- Closes the open end of a robot joint over its electronics; comes off for service.
- Datum: the joint's axis is z, and its side port points along x.
- The housing is 86 mm across. Its rim lies on a plane through z = 33.5 on the axis, rising 14° toward the port. A foam seal 1.5 mm thick goes between and must be squeezed to 1 mm.
- Three posts with M3 threads stand at radius 35.5 mm: at 60° and 300° their tops are at z = 48.6, at 180° at z = 36.6. Screw heads are 5.6 mm across and seal themselves underneath.
- Wires inside bow up to z = 45 near x = 10 and x = 31.
- People lean on it and knock it; splashes reach it.
- 6,000 a year.

Knocks call for a tough plastic, and 6,000 a year pays for a mould, so the cap is injection moulded in PC-ABS with 2 mm walls, about 1.5 mm beside the screws, and 2° of draft.

Three bosses bear directly on the posts. The posts' height therefore sets the 1 mm seal gap, and a hard-driven screw cannot crush the foam. The screws sit in scoops 6.2 mm wide at the floor, open to the side and flaring 8°, so they leave the mould along the axis without slides. Each boss runs out to the side wall, which supports it.

The crown is at z = 52 on the axis and slopes 14°, parallel to the rim. Its inside is near z = 50, which clears the wires. A bead 3.5 mm high, which stands out from the side wall by 1 mm at the rear and 1.4 mm at the port, stiffens the edge along the seal.

The model, in CadQuery:

```python
"""Large cap."""

from math import cos, radians, sin, tan
import cadquery as cq

CLEAR = {2: 2.4, 2.5: 2.9, 3: 3.4, 4: 4.5, 5: 5.5, 6: 6.6}
PAN_HEAD = {2.5: (5, 2.1), 3: (5.6, 2.4)}  # ISO 7045 and 14583: across, high
CAP_WALL, CAP_CROWN, CAP_DRAFT, BEAD_OUT, BEAD_HIGH = 2, 1.2, tan(radians(2)), 0.8, 3.5
CAP_RIB, SCOOP_DRAFT = 0.6, 8  # the rib under the rear screw; the walls of the screws' scoops
GASKET_GAP = 1
FLANGE_DISC = 5
BEARING_WIDE = 5
LIP = 1.5
SHIELD = 4
PCB = 1.6
LOWER_STANDOFF = 14
UPPER_STANDOFF = 6
PLATE = 1.5
PILLARS = (60, 180, 300)
PCB_Z = SHIELD + LOWER_STANDOFF
PLATE_Z = PCB_Z + PCB + UPPER_STANDOFF


class Large:
    d = 86  # housing
    seam = 64  # origin to the output seam
    rim = 33.5  # height of the cap's seat on the axis
    slope = 14  # of that seat
    cap_top = 52
    cap_tilt = 14  # of the cap's crown
    cap_edge = 6
    gear_long = 28
    stator_long = 26
    pillar_r = 35.5
    pillar_m = 3
    cap_standoffs = (18, 6, 18)  # on the three pillars

    r = d / 2
    gear_z = FLANGE_DISC - seam
    web_z = gear_z + gear_long
    hub_z = web_z + LIP + BEARING_WIDE
    stator_z = hub_z + 1
    shield_z = stator_z + stator_long + 1
    rise = r * tan(radians(slope))


def revolved(points):
    """A solid of revolution about Z through (r, z) points."""
    return cq.Workplane("XZ").polyline(points).close().revolve(360, (0, 0, 0), (0, 1, 0))


def cap_bosses(s):
    """Where the cap's bosses bear on the pillars, x outward."""
    return [cq.Location((0, 0, 0), (0, 0, 1), a) * cq.Location((s.pillar_r, 0, s.shield_z + PLATE_Z + PLATE + high))
            for a, high in zip(PILLARS, s.cap_standoffs)]


def rim_plane(s):
    """The cap's seat, highest at the port."""
    return cq.Plane(origin=(0, 0, s.rim), xDir=(cos(radians(s.slope)), 0, sin(radians(s.slope))),
                    normal=(-sin(radians(s.slope)), 0, cos(radians(s.slope))))


def over_rim(s, above):
    """A block that fills all the space over the cap's seat."""
    return cq.Workplane(rim_plane(s)).workplane(offset=above).box(3 * s.d, 3 * s.d, s.d, centered=(True, True, False))


def cap_dome(s, wall=0.0):
    """The cap's drafted side and its crown, from well below its seat; with a wall, the room inside."""
    low, high, crown = s.rim - s.rise - 5, s.cap_top + 2 * s.rise, s.r ** 2 / (2 * CAP_CROWN)
    foot = s.r - wall + 5 * CAP_DRAFT
    ball = (
        cq.Workplane("XY")
        .sphere(crown - wall)
        .rotate((0, 0, 0), (0, 1, 0), 90)  # poles and seam away from the crown
        .translate((0, 0, -crown))
        .rotate((0, 0, 0), (0, 1, 0), -s.cap_tilt)
        .translate((0, 0, s.cap_top))
    )
    return (
        revolved([(0, low), (foot, low), (foot - (high - low) * CAP_DRAFT, high), (0, high)])
        .intersect(ball)
        .edges(">Z")
        .fillet(s.cap_edge - wall)
    )


def scoops(s, above, wall):
    wide = PAN_HEAD[s.pillar_m][0] + 0.6 + 2 * wall
    tools = cq.Workplane("XY")
    for at in cap_bosses(s):
        floor = cq.Plane(at * cq.Location((0, 0, above)))
        tools = tools.union(cq.Workplane(floor).center(5, 0).slot2D(10 + wide, wide).extrude(12, taper=-SCOOP_DRAFT))
    return tools


def cap_skin(s):
    """The cap as a solid: dome, bead along the seat, rib under the rear screw, and three scoops for the screws, open to the side."""
    low, high = s.rim - s.rise - 2, s.rim + s.rise + 8
    bead_r = s.r + BEAD_OUT + 0.2
    bead = (
        revolved([(0, low), (bead_r, low), (bead_r - (high - low) * CAP_DRAFT / 2, high), (0, high)])
        .cut(over_rim(s, GASKET_GAP + BEAD_HIGH))
        .faces(">Z")
        .edges()
        .fillet(0.8)
    )

    rear = cap_bosses(s)[1] * cq.Location((0, 0, CAP_WALL - 0.3))
    rib, tall = s.r - s.pillar_r + CAP_RIB, rear.toTuple()[0][2] - low
    rear_rib = (
        revolved([(0, -tall), (rib, -tall), (rib - tall * CAP_DRAFT, 0), (0, 0)])
        .edges(">Z")
        .fillet(2)
    )

    skin = (
        bead.union(cap_dome(s))
        .union(cq.Workplane(obj=rear_rib.val().moved(rear)))
        .intersect(over_rim(s, GASKET_GAP))
        .cut(scoops(s, CAP_WALL, 0))
    )
    hole = cq.Solid.makeCone(CLEAR[s.pillar_m] / 2 - 0.05, CLEAR[s.pillar_m] / 2, CAP_WALL)
    for at in cap_bosses(s):
        skin = skin.cut(cq.Workplane(obj=hole.moved(at)))
    return skin


def cap_room(s):
    """The room under the cap, less the screw bosses, which run out to the side wall."""
    return cap_dome(s, CAP_WALL).cut(scoops(s, 0, 1.2))


def cap(s):
    return cap_skin(s).cut(cap_room(s))


result = cap(Large)
```
